The lift motor of a robot arm needs a mount over an open casting, and drives a toothed belt below it. Datum: motor axis; x across the arm, y along it; mm.

- Motor: 40 square, 0.65 kg, shaft down, pilot 30, two M4 screws on a 46 circle, diagonally opposite, entered from the motor's side.
- Casting: four level posts with M4 threads at (±50, ±18).
- The belt pulls along y. The motor must shift at least 3 along y to fit and tension it.
- Tension is set with a hooked spring scale at 65 N, without tilting the motor.
- Peak motor torque 0.96 N m.
- Dry, under a cover. One per robot, 1,000 a year.

A flat plate does the whole job, so it is laser cut from 4.76 mm S235 and zinc plated. Steel of this thickness holds the motor's M4 screws in tapped holes, nearly seven threads each, so no nuts are needed underneath, where the belt runs.

The plate is 114 x 52 mm, just enough to surround the four posts. Its holes there are slots 4.5 mm wide with 4 mm of travel along y. The centre hole is 30.2 mm, a close fit on the pilot, which centres the motor.

Two 5 mm eyes at x ±28 take the spring scale's hooks. They lie on the motor's centre line, so an even pull moves the plate straight.

CAD program (FreeCAD, mm):

```python
"""J3 motor plate."""

import math
import FreeCAD as App
import Part
from FreeCAD import Vector


def mirrored(points):
    """The points and their images across x = 0."""
    return [(side * x, y) for x, y in points for side in (1, -1)]


def ring_of(radius, count, start=0.0, y=0.0):
    turns = [math.radians(start + 360 * k / count) for k in range(count)]
    return [(radius * math.cos(t), y + radius * math.sin(t)) for t in turns]


MOTOR_PLATE = 4.76
CLEAR = {3: 3.4, 4: 4.5, 5: 5.5, 6: 6.6, 8: 9}

MOTOR40_PILOT = 30
MOTOR40_CIRCLE = 46
MOTOR40_SCREW = 4

J3_PLATE = (57, 26)
J3_SLOTS = (50, 18)
SLOT_TRAVEL = 4
PULL_EYE = 5
MOTOR_EYES = mirrored([(28, 0)])

MOTOR40_SCREWS = ring_of(MOTOR40_CIRCLE / 2, 2, 135)
J3_POSTS = mirrored([(J3_SLOTS[0], way * J3_SLOTS[1]) for way in (1, -1)])


def panel(half_x, half_y, thickness, radius):
    """A plate centred on the origin, with rounded corners."""
    box = Part.makeBox(2 * half_x, 2 * half_y, thickness, Vector(-half_x, -half_y, 0))
    corners = [e for e in box.Edges if e.BoundBox.ZLength > thickness / 2]
    return box.makeFillet(radius, corners)


def slot(x, y, d, travel, thickness):
    """A slot along y."""
    r, t = d / 2, travel / 2
    a, b = Vector(x + r, y + t, 0), Vector(x - r, y + t, 0)
    c, e = Vector(x - r, y - t, 0), Vector(x + r, y - t, 0)
    wire = Part.Wire([
        Part.Arc(a, Vector(x, y + t + r, 0), b).toShape(),
        Part.LineSegment(b, c).toShape(),
        Part.Arc(c, Vector(x, y - t - r, 0), e).toShape(),
        Part.LineSegment(e, a).toShape(),
    ])
    return Part.Face(wire).extrude(Vector(0, 0, thickness))


def round_holes(points, d, thickness):
    return [Part.makeCylinder(d / 2, thickness, Vector(x, y, 0)) for x, y in points]


t = MOTOR_PLATE
sheet = panel(*J3_PLATE, t, 4)

# The motor's pilot, and the slots and eyes that tension its belt.
cuts = round_holes([(0, 0)], MOTOR40_PILOT + 0.2, t)
cuts += [slot(x, y, CLEAR[4], SLOT_TRAVEL, t) for x, y in J3_POSTS]
cuts += round_holes(MOTOR_EYES, PULL_EYE, t)
taps = round_holes(MOTOR40_SCREWS, MOTOR40_SCREW, t)

result = sheet.cut(cuts + taps)
Part.show(result)
```
